A short shaft in a robot's wrist takes its drive from a spur gear at one end and turns the last axis through a mitre gear at the other.

Measured outward from the last axis: mitre gear, 15 mm bore, from 16 to 34 mm, then a 6 mm spacer; ball bearings, 15 x 28 x 7 mm, at 40 to 47 and 99 to 106 mm; spur gear of 42 teeth, module 2, 15 mm bore, from 128 to 141 mm. A cover closes the space at 144.8 mm. The mitre gear is lowered into its housing first, and the shaft, with its bearings on, is then pushed through it from the spur gear's side.

Peak torque is 7.4 N m, reversing, at up to 3,400 rpm, in grease. Both gears must come off for repair. We need 150 a year.

Because the shaft is pushed in through a waiting gear, nothing but a key may stand out beyond its 15 mm bore at the mitre end. That end is 14.99 mm throughout and stops 1 mm inside the gear. An M5 screw in its end then pulls the gear against the spacer.

Between the bearings I leave an 18 mm collar, 52 mm long, whose ends are the bearings' shoulders. The bearing seats are ground 0.007 mm over 15 mm for a light press fit; under the gears the shaft is slightly undersize, so they slide on cold.

The spur gear is held between two circlips, since the cover leaves no room for a screw head. Each gear has a 5 mm key.

The spur gear pushes with 7.4 / 0.042 = 176 N, or 187 N along the line of action. At 32 mm from the bearing this bends the shaft with 18 MPa. The mitre gear bends it more: at a mean radius of about 19.5 mm its teeth push with 7.4 / 0.0195 = 379 N, 24 mm from the other bearing, which makes 27 MPa. That is still little for this steel. It is turned from 42CrMo4, keyseated, hardened and ground.

The part in FreeCAD (millimetres):

```python
"""Lay shaft."""

import math
import FreeCAD as App
import Part
from FreeCAD import Vector

PITCH = {3: 0.5, 4: 0.7, 5: 0.8, 6: 1, 8: 1.25, 10: 1.5, 12: 1.75, 16: 2, 20: 2.5}  # ISO 261 coarse
TAP_DRILL = {3: 2.5, 4: 3.3, 5: 4.2, 6: 5, 8: 6.8, 10: 8.5, 12: 10.2, 16: 14, 20: 17.5}
RING_FIT = 0.007
PASSED = 0.01
LEAD_IN = 0.5

KEY_5 = (5, 12, 3)  # DIN 6885 A: width, length, depth in the shaft
CROSS_GEAR_FACE = 13
J6_MITRE_BACK = 34
MITRE_KEY_AT, MITRE_SHAFT_END = 25, 17  # from the apex; the shaft ends inside the gear, so that its end screw clamps
END_SCREW, END_WASHER = (5, 12), (5.5, 18, 2)  # ISO 7380, ISO 7094
CIRCLIP, CIRCLIP_GROOVE = (14.3, 1), 1.1  # DIN 471 15 x 1
SMALL_BEARING = (15, 28, 7)
SHAFT_SPACER = 6
SWING_X = (106, 144)
SWING_GEAR_X = 128
BEARING_X = J6_MITRE_BACK + SHAFT_SPACER


def turned(profile):
    """Revolves a half section of (radius, height) corners about the z axis."""
    points = [Vector(r, 0, z) for r, z in profile]
    face = Part.Face(Part.makePolygon(points + points[:1]))
    return face.revolve(Vector(0, 0, 0), Vector(0, 0, 1), 360)


def broken(profile, size=LEAD_IN):
    """A counter-clockwise half section with its square outer corners chamfered."""
    out = []
    for before, at, after in zip(profile[-1:] + profile[:-1], profile, profile[1:] + profile[:1]):
        back, on = (Vector(p[0] - at[0], p[1] - at[1], 0).normalize() for p in (before, after))
        sharp = at[0] > 0 and on.cross(back).z > 0.999 and abs(back.x * back.y) < 1e-6
        out += [(at[0] + way.x * size, at[1] + way.y * size) for way in (back, on)] if sharp else [at]
    return out


def ring(bore, d, z0, z1):
    return [(bore / 2, z0), (d / 2, z0), (d / 2, z1), (bore / 2, z1)]


def keyseat(key, d, at):
    w, length, seat = key
    x, r, z = d / 2 - seat, w / 2, (length - w) / 2
    outline = Part.Wire([
        Part.LineSegment(Vector(x, r, at - z), Vector(x, r, at + z)).toShape(),
        Part.Arc(Vector(x, r, at + z), Vector(x, 0, at + z + r), Vector(x, -r, at + z)).toShape(),
        Part.LineSegment(Vector(x, -r, at + z), Vector(x, -r, at - z)).toShape(),
        Part.Arc(Vector(x, -r, at - z), Vector(x, 0, at - z - r), Vector(x, r, at - z)).toShape(),
    ])
    return Part.Face(outline).extrude(Vector(seat, 0, 0))


def stepped(lands):
    """The outside of a shaft from its lands, each a diameter and its ends; a cone joins two that don't meet."""
    return [(d / 2, z) for d, *ends in lands for z in ends]


def shaft_profile(lands):
    return broken([(0, lands[0][1]), *stepped(lands), (0, lands[-1][-1])])


def journal(bearing, z):
    return bearing[0] + RING_FIT, z, z + bearing[2]


def end_hole(z):
    """The tapped hole for the end screw, sunk upwards from z."""
    m, length = END_SCREW
    grip = END_WASHER[2] + 1
    thread = math.ceil(length - grip + 2 * PITCH[m])
    depth = thread + math.ceil(2 * PITCH[m])
    r = TAP_DRILL[m] / 2
    return turned([(0, z), (m / 2, z), (m / 2, z + thread), (r, z + thread), (r, z + depth),
                   (0, z + depth + r * math.tan(math.radians(20)))])


def circlip_groove(face, side=1, d=CIRCLIP[0], wide=CIRCLIP_GROOVE):
    """Its diameter and its ends, on that side of a gear's or a bearing's face."""
    return d, *sorted((face, face + side * wide))


SHAFT_D = SMALL_BEARING[0]
COLLAR_D = 18
LAY_BEARING_X = SWING_X[0] - SMALL_BEARING[2]
LAY_LANDS = [(SHAFT_D - PASSED, MITRE_SHAFT_END, BEARING_X - 1), journal(SMALL_BEARING, BEARING_X), (COLLAR_D, BEARING_X + SMALL_BEARING[2], LAY_BEARING_X),
             journal(SMALL_BEARING, LAY_BEARING_X), (SHAFT_D - PASSED, SWING_X[0] + 1, SWING_X[1])]
LAY_KEYS = (MITRE_KEY_AT, SWING_GEAR_X + CROSS_GEAR_FACE / 2)
SWING_GROOVES = [circlip_groove(SWING_GEAR_X, -1), circlip_groove(SWING_GEAR_X + CROSS_GEAR_FACE)]

shaft = turned(shaft_profile(LAY_LANDS))
for at in LAY_KEYS:
    shaft = shaft.cut(keyseat(KEY_5, SHAFT_D, at))
for d, *ends in SWING_GROOVES:
    shaft = shaft.cut(turned(ring(d, d + 10, *ends)))
shaft = shaft.cut(end_hole(MITRE_SHAFT_END))

result = shaft
Part.show(result)
```
